We need the first gear on a small drive motor, six pieces a year. The motor has a plain 2.3 mm shaft, runs at 10,500 rpm, and gives 0.03 N m rated and 0.11 N m stalled.

The pinion drives an acetal wheel at 5:1. That wheel has 60 teeth, module 0.6, 20° pressure angle and a profile shift of -0.3. Its centre is 21.6 mm from the shaft. Measured from the motor's front face, its teeth run from 6.5 to 11.5 mm, and the shaft ends at 12 mm.

The motor is pulled out with its pinion on, through a 10 mm hole. Two screw heads, 5 mm across and 8 mm either side of the shaft, reach up to 5.5 mm. The gears run in grease.

A ratio of 5:1 against 60 teeth means 12 teeth. So few would be undercut at 20°, unless the profile is shifted by about 0.3 modules. A shift of +0.3 cures that and balances the wheel's -0.3, so the centre distance stays at 0.6 x 36 = 21.6 mm.

The tips are shortened by 0.1 module. The outside is then 8.64 mm, which passes the 10 mm hole and clears the screw heads by 1.2 mm.

At stall the teeth carry 0.11 / 0.0036 = 31 N. Brass takes this easily and runs well against acetal. The blank is turned and reamed, then hobbed on its own bore, so the teeth run true. The bore is 2.28 mm, a press fit on the shaft. The teeth run from 5 to 12 mm and overlap the wheel at both ends.

The part in build123d (millimetres):

```python
"""Motor pinion."""

import math
from build123d import *

PINION_TEETH = 12
SHIFT = 0.3
BACKLASH = 0.18
TOPPING = 0.1
MODULES = (0.6, 1, 1.5)  # from the motor down: 125 to 1
GEAR_LEVELS = ((6.5, 11.5), (12.5, 20.5), (21.5, 35.5))  # each wheel's faces, from the motor's front face at z = 0
MOTOR_PINION_Z = (5, 12)
SPIGOTS = (8, 12)
GEAR_PIN_BORE = 4.05
MOTOR_SHAFT = 2.3
UP = Vector(0, 0, 1)
DOWN = Vector(0, 0, -1)
ON, UNDER = (Align.CENTER, Align.CENTER, Align.MIN), (Align.CENTER, Align.CENTER, Align.MAX)
SIDES = (1, -1)  # right, left


def place(origin, z=UP, x=None):
    """A place with its z axis, and its x axis if that matters."""
    return Location(Plane(origin, x_dir=x, z_dir=z))


def polar(r, degrees):
    return r * math.cos(math.radians(degrees)), r * math.sin(math.radians(degrees))


def holes(points, d, depth, way=DOWN):
    """Holes in the piece that is being built, from these points along this way."""
    with Locations(*[place(p, way) for p in points]):
        Cylinder(d / 2, depth, align=ON, mode=Mode.SUBTRACT)


def teeth(module, count, shift, topping=0):
    """An involute outline, 20 degrees, with a tooth on the x axis."""
    pitch, pressure = module * count / 2, math.radians(20)
    base, root, tip = pitch * math.cos(pressure), pitch + module * (shift - 1.25), pitch + module * (shift + 1 - topping)
    involute = lambda r: math.sqrt(max(r / base, 1) ** 2 - 1) - math.acos(min(base / r, 1))
    half = lambda r: math.degrees(module * (math.pi / 2 + 2 * shift * math.tan(pressure) - BACKLASH) / (2 * pitch) + involute(pitch) - involute(r))
    foot = max(base, root + 0.3 * module)
    mid, toe = (foot + tip) / 2, min(half(foot) + math.degrees(0.25 * module / root), 170 / count)
    edges = []
    for a in (k * 360 / count for k in range(count)):
        for s in SIDES:
            edges.append(Edge.make_line(polar(root, a + s * toe), polar(foot, a + s * half(foot))))
            edges.append(Edge.make_three_point_arc(*(polar(r, a + s * half(r)) for r in (foot, mid, tip))))
        edges.append(Edge.make_line(polar(tip, a - half(tip)), polar(tip, a + half(tip))))
        edges.append(Edge.make_line(polar(root, a + toe), polar(root, a + 360 / count - toe)))
    face = Face(Wire(edges))
    return face if face.normal_at().Z > 0 else -face


def pinion_faces(stage):
    """Where a pinion's teeth begin and end: they stand on the wheel before, and overlap the next."""
    return (GEAR_LEVELS[stage - 1][1], GEAR_LEVELS[stage][1] + 1) if stage else MOTOR_PINION_Z


stage = 0

z0, z1 = pinion_faces(stage)
with BuildPart() as part:
    with BuildSketch(Plane.XY.offset(z0)):
        add(teeth(MODULES[stage], PINION_TEETH, SHIFT, TOPPING))
    extrude(amount=z1 - z0)
    if stage:
        with Locations((0, 0, z0)):
            Cylinder(SPIGOTS[stage - 1] / 2, z0 - GEAR_LEVELS[stage - 1][0], align=UNDER)  # knurled
        chamfer(part.edges().group_by(Axis.Z)[0], 0.4)
    holes([(0, 0, z1)], GEAR_PIN_BORE if stage else MOTOR_SHAFT - 0.02, z1)

result = part.part
```
